- Holds the parts behind the motor of a robot joint.
- Datum: axis and underside; angles from the side port.
- Four M3 posts stand below at radius 47.5 mm, at 45°, 135°, 225° and 315°. The posts above have 11 mm studs that must engage them by at least 4 mm.
- A ball bearing, 26 × 5 mm, sits on the axis with its top at 6.35 mm. It goes in from above and steadies a slow wire tube.
- A brake solenoid with an M6 neck, 5 mm long, stands on top at radius 47 mm, 180°.
- Encoder readers above and below share two M2 screws, 28.5 mm out and 9 mm apart, at 262°.
- Heat from the drive board arrives through two 16 × 14 mm pads at radius 32.5 mm and leaves through the posts.
- The housing's wall is at radius 54.8 mm; leads pass beside it.
- 12,000 a year.

Heat has to spread from two pads to four posts, so this is a solid plate of 6061. It is laser-cut, then bored and tapped.

The thickness of 6.35 mm takes the 5 mm bearing and leaves a 1.35 mm lip under it, open 23 mm for the tube. It also gives the solenoid's neck its full thread. An 11 mm stud still enters the lower post by 4.65 mm.

The body is a disc of 42.5 mm radius, which leaves 12 mm to the wall for the leads. Only five rounded lobes reach further: four, 7 mm wide, for the posts and one, 10 mm wide, for the solenoid. The bearing's seat is 0.01 mm under size for a light press. The holes for posts and encoder screws are plain clearance holes, so both readers are clamped through the plate.

CAD program (build123d, mm):

```python
"""Large mounting plate."""

from math import cos, hypot, radians, sin
from types import SimpleNamespace as Sizes
from build123d import *

SHOULDER_OFFSET = 137.8
WRIST_2 = 99.7
LARGE = Sizes(
    name="Large", size=25, rated=127, peak=150, gear_nm=(140, 204, 369),
    r=58, port_r=57, blend=4, face=-69, end=-62.5, rim=35, slide_r=56.6,  # housing
    top=62, top_tilt=4, corner=18, port_corner=4.5, lean=3, bead=2.5,  # cap
    flange_t=12, grease_r=26, head_z=4.5,
    gear_r=55, seat=-23, brim=3.5, ring=22, spline_r=42.5, spline_t=10, pitch_r=31.8, gear_grams=(120, 480, 360, 175, 165, 3),
    m=4, screw=30, gear_bolt_r=51, gear_bolts=12, gear_bolt_angle=15, spline_bolt_r=38.5, spline_bolts=16,
    bearing=("6805", 25, 37, 7), tube_bearing=("6803", 17, 26, 5), shoulder_t=3, lock_d=39,
    shaft_seal=(30, 37, 4), tube_seal=(17, 25, 3), brim_ring=93, spline_ring=67, cord=1, key=(3, 8, 1.8),  # key: width, length, depth in the shaft
    shaft_d=28, shaft_bore=20, cam_seat=27, hub_seat=24, tube_d=19.05, tube_bore=14,
    stator_d=85, stator_bore=56, stack=16, rotor_bore=38, motor_grams=(510, 150), motor_nm=1.7, motor_amps=11,
    waves=4, brake_spring=(40, 0.5, 1.8), bearing_spring=(36, 0.35, 1.8), shim_d=42, clip_rim=(3.5, 5),  # springs: outside, strip, free height
    wheel_seat=30, clip=(28.6, 1.5, 1.6), brake_nm=1.7, disc_d=56, magnet_d=44, reader=(15, 32),
    room_r=54.8, post_r=47.5, posts=(45, 135, 225, 315), brake_plug=164,
    pin_r=47, pin_angle=180, pin_d=6, pin_head=10, pin_stem=14, pin_boss=12,
    plug_r=36.5, guard_r=32, guard_slots=(12, 17, 22, 27), guard_slot=2.6, grommet=14, board_hole=(13, 13), tube_angle=45, grip_squeeze=0.5, lead=1.8,
    channel=(18, 31), window=(12, 24, 31), pocket=(12, 21, 41.8))
SMALL = Sizes(
    name="Small", size=14, rated=14, peak=28, gear_nm=(14, 36, 70),
    r=38.5, port_r=37.5, blend=6, face=-54, end=-45.5, rim=24.5, slide_r=35.7,
    top=55.5, top_tilt=0, corner=10, port_corner=9, lean=1, bead=3.5,
    flange_t=9.5, grease_r=15.5, head_z=3,
    gear_r=35, seat=-21, brim=2.5, ring=14, spline_r=25, spline_t=6, pitch_r=17.8, gear_grams=(40, 145, 105, 42, 28, 2),
    m=3, screw=20, gear_bolt_r=32, gear_bolts=8, gear_bolt_angle=0, spline_bolt_r=22, spline_bolts=8,
    bearing=("6802", 15, 24, 5), tube_bearing=("6800", 10, 19, 5), shoulder_t=2, lock_d=26,
    shaft_seal=(18, 24, 3), tube_seal=(10, 15, 3), brim_ring=58, spline_ring=37.5, cord=0.6, key=(2, 6, 1.2),
    shaft_d=17, shaft_bore=12, cam_seat=16, hub_seat=14.5, tube_d=11.112, tube_bore=7.5,
    stator_d=50, stator_bore=30, stack=14, rotor_bore=22, motor_grams=(160, 30), motor_nm=0.25, motor_amps=1.7,
    waves=3, brake_spring=(26, 0.4, 1.7), bearing_spring=(23, 0.3, 1.7), shim_d=28, clip_rim=(2.6, 4),
    wheel_seat=20, clip=(19, 1.2, 1.3), brake_nm=0.3, disc_d=42, magnet_d=30, reader=(10.5, 24),
    room_r=35.7, post_r=30.5, posts=(60, 180, 300), brake_plug=166,
    pin_r=29, pin_angle=146, pin_d=4, pin_head=8, pin_stem=11, pin_boss=9,
    plug_r=23, guard_r=19.5, guard_slots=(8.5, 12.3, 16.1), guard_slot=1.8, grommet=11, board_hole=(11, 8), tube_angle=95, grip_squeeze=0.3, lead=1.2,
    channel=(14, 23), window=(10, 17, 23), pocket=(9.5, 17, 35))
LOCK_RELIEF = 2
LOCK_THREAD = 4
for j in (LARGE, SMALL):
    j.spline_z = j.face + j.flange_t  # the gear's output face
    j.ring_z = j.seat - j.ring  # where the gear screws bear
    j.floor_z = -j.stack - 4  # the motor side of the bulkhead
    j.seal_z = j.floor_z - 1 - j.shaft_seal[2]  # the shaft seal, between the gear's grease and the motor
    j.shoulder_z = j.seal_z - j.shoulder_t  # the inner shaft bearing's back: against the housing's shoulder and the rotor hub's nose
    j.bearing_z = j.shoulder_z - j.bearing[3]  # its front: against the lock ring and the shaft's collar
    j.boss_z = j.bearing_z - LOCK_RELIEF - LOCK_THREAD
    j.mouth_r = j.gear_r + 0.3
    j.hub_r = j.wheel_seat / 2 + 2  # the code disc's hub
    j.magnet_bore = j.tube_bearing[1] + 6
    j.grommet_neck = j.grommet / 2 - 0.9
    j.drop_r = j.post_r + 2.3  # where wires pass the board's edge
LARGE.port = SHOULDER_OFFSET + LARGE.face
SMALL.port = WRIST_2 + SMALL.face
BEARING_GRIP = 0.01
PLATE_T = 6.35
READER_ANGLE = 262
READER_SCREWS = 9
SOLENOID_THREAD = 6
CLEAR = {2: 2.4, 3: 3.4, 4: 4.5, 6: 6.6, 8: 9, 10: 11, 12: 13.5}
DOWN = (Align.CENTER, Align.CENTER, Align.MAX)


def polar(r, angle):
    return r * cos(radians(angle)), r * sin(radians(angle))


def level(points, z):
    return [(x, y, z) for x, y in points]


def outline(corners, plane=Plane.XY):
    """A closed outline. A corner's third number is its chamfer or, if negative, its radius."""
    if sum(a[0] * b[1] - b[0] * a[1] for a, b in zip(corners, corners[1:] + corners[:1])) < 0:
        corners = corners[::-1]
    with BuildSketch(plane) as sketch:
        Polygon(*[c[:2] for c in corners], align=None)
        for x, y, size in (c for c in corners if len(c) == 3):
            corner = sketch.vertices().sort_by_distance((x, y, 0))[0]
            if size > 0:
                chamfer(corner, size)
            else:
                fillet(corner, -size)
    return sketch.sketch


def section(corners):
    """Half the section of a round piece, in (radius, z)."""
    return outline(corners, Plane.XZ)


def lobed(r, lobes, blend):
    """A disc with round-ended arms: (radius of the end's centre, angle, width)."""
    with BuildSketch() as sketch:
        Circle(r)
        for reach, angle, width in lobes:
            with Locations(polar(reach / 2, angle)):
                SlotCenterToCenter(reach, width, rotation=angle)
        fillet([v for v in sketch.vertices() if abs(hypot(v.X, v.Y) - r) < 0.01 and abs(v.Y) > 0.01], blend)
    return sketch.sketch


def drill(d, depth):
    Cylinder(d / 2, depth, align=DOWN, mode=Mode.SUBTRACT)


def reader_screws(j):
    return [tuple(Vector(j.reader[1] - 3.5, side * READER_SCREWS / 2).rotate(Axis.Z, READER_ANGLE))[:2] for side in (1, -1)]


def mounting_plate_outline(j):
    return lobed(j.post_r - 5, [*((j.post_r, a, 7) for a in j.posts), (j.pin_r, j.pin_angle, 10)], 1.5)


j = LARGE

seat, width = j.tube_bearing[2] - BEARING_GRIP, j.tube_bearing[3]
with BuildPart() as part:
    extrude(mounting_plate_outline(j), PLATE_T)
    revolve(section([(0, 0), (seat / 2 - 1.5, 0), (seat / 2 - 1.5, PLATE_T - width), (seat / 2, PLATE_T - width), (seat / 2, PLATE_T - 0.3), (seat / 2 + 0.3, PLATE_T), (0, PLATE_T)]), Axis.Z, mode=Mode.SUBTRACT)
    for points, d in (([polar(j.post_r, a) for a in j.posts], 3.2), ([polar(j.pin_r, j.pin_angle)], SOLENOID_THREAD), (reader_screws(j), CLEAR[2])):
        with Locations(level(points, PLATE_T)):
            drill(d, PLATE_T)

result = part.part
```
